- Holds the bearings of a bevel pinion inside a robot's wrist, so that gear and bearings can be set up on a bench and fitted as one.
- Datum: the point where the two gear axes meet; z runs back along the pinion.
- Wrist body: flat face at z = 222 inside a 112 mm H7 recess; four M6 threads on a 95 mm circle. In front of that face the bore is 76 mm. The next piece begins at z = 235.
- Two ball bearings, 35 × 55 × 10, at z = 75 to 85 and 170 to 180.
- A spacer, 40 mm across and 85 mm long, turns between them; a 52 mm nut behind them, up to z = 188, preloads them.
- Tooth force 1.6 kN for seconds, at z = 30. A second pinion runs in bearings inside the first, and adds up to 1.5 kN at z = 17.
- The pinion must stay true to its mate.
- 3,000 per year.

A sleeve with a flange does the job, and all its surfaces share one axis, so it is turned from C45. Both bearing seats are ground in one holding, because their alignment decides how the gears mesh.

The bearings stand 95 mm apart. The teeth are 50 mm ahead of the front one, and the inner pinion's 63 mm. When both push the same way, that bearing takes (1.6 × 145 + 1.5 × 158) / 95 = 4.9 kN. Between the seats the bore narrows to 50 mm, which gives each outer ring a shoulder, and the nut pulls the two inner rings toward each other. With a spacer as long as the 85 mm between the shoulders this would give no preload: the nut would only clamp the rings on it and the bearings would keep their play. The spacer's designer is therefore asked to have it ground about 0.1 mm shorter, matched on the bench to the bearings' axial play, so that a light preload is left.

The body is 70 mm outside and clears the wrist's bore by 3 mm. Only the 112 mm flange locates it. From there it reaches forward 147 mm, and for those seconds it bends about 0.03 mm under the front bearing's load.

With a flange 0.12 mm smaller than its recess, the pinion could sit 0.06 mm off its true axis, or slightly more. So the flange is 112 h6 and finished in the same holding as the bearing seats; that leaves 0.03 mm at most.

The flange is 11 mm thick and sinks the four screw heads flush, ending 2 mm short of the next piece. Behind the second seat the bore opens to 58 mm for the nut.

CAD program (CadQuery, mm):

```python
"""Bevel cartridge."""

import cadquery as cq

CLEARANCE = {4: 4.5, 5: 5.5, 6: 6.6, 8: 9, 10: 11, 12: 13.5, 16: 17.5, 20: 24}
COUNTERBORE = {5: 10, 6: 11, 8: 14, 10: 17.5, 12: 20, 16: 26, 20: 46}
EDGE = 0.5  # chamfer on turned edges
SNUG = 0.011  # off the cartridge's flange, to the middle of 112 h6

# The flange is 112 h6, finished in the same holding as the bearing seats
FLANGE = (112 - SNUG) / 2

# (radius, z) corners: up the outside, then down the bore
CARTRIDGE = [
    (35 - EDGE, 75),
    (35, 75 + EDGE),
    (35, 222),
    (FLANGE - EDGE, 222),
    (FLANGE, 222 + EDGE),
    (FLANGE, 233 - EDGE),
    (FLANGE - EDGE, 233),
    (29 + EDGE, 233),
    (29, 233 - EDGE),
    (29, 182),
    (27.5, 182),
    (27.5, 170),
    (25 + EDGE, 170),
    (25, 170 - EDGE),
    (25, 85 + EDGE),
    (25 + EDGE, 85),
    (27.5, 85),
    (27.5, 75 + EDGE),
    (27.5 + EDGE, 75),
]

result = (
    cq.Workplane("XZ")
    .polyline(CARTRIDGE)
    .close()
    .revolve(360, (0, 0, 0), (0, 1, 0))
    # Counterbored screw holes in the flange
    .faces(">Z")
    .workplane(origin=(0, 0, 233))
    .polarArray(95 / 2, 45, 360, 4)
    .cboreHole(CLEARANCE[6], COUNTERBORE[6], 6)
)
```
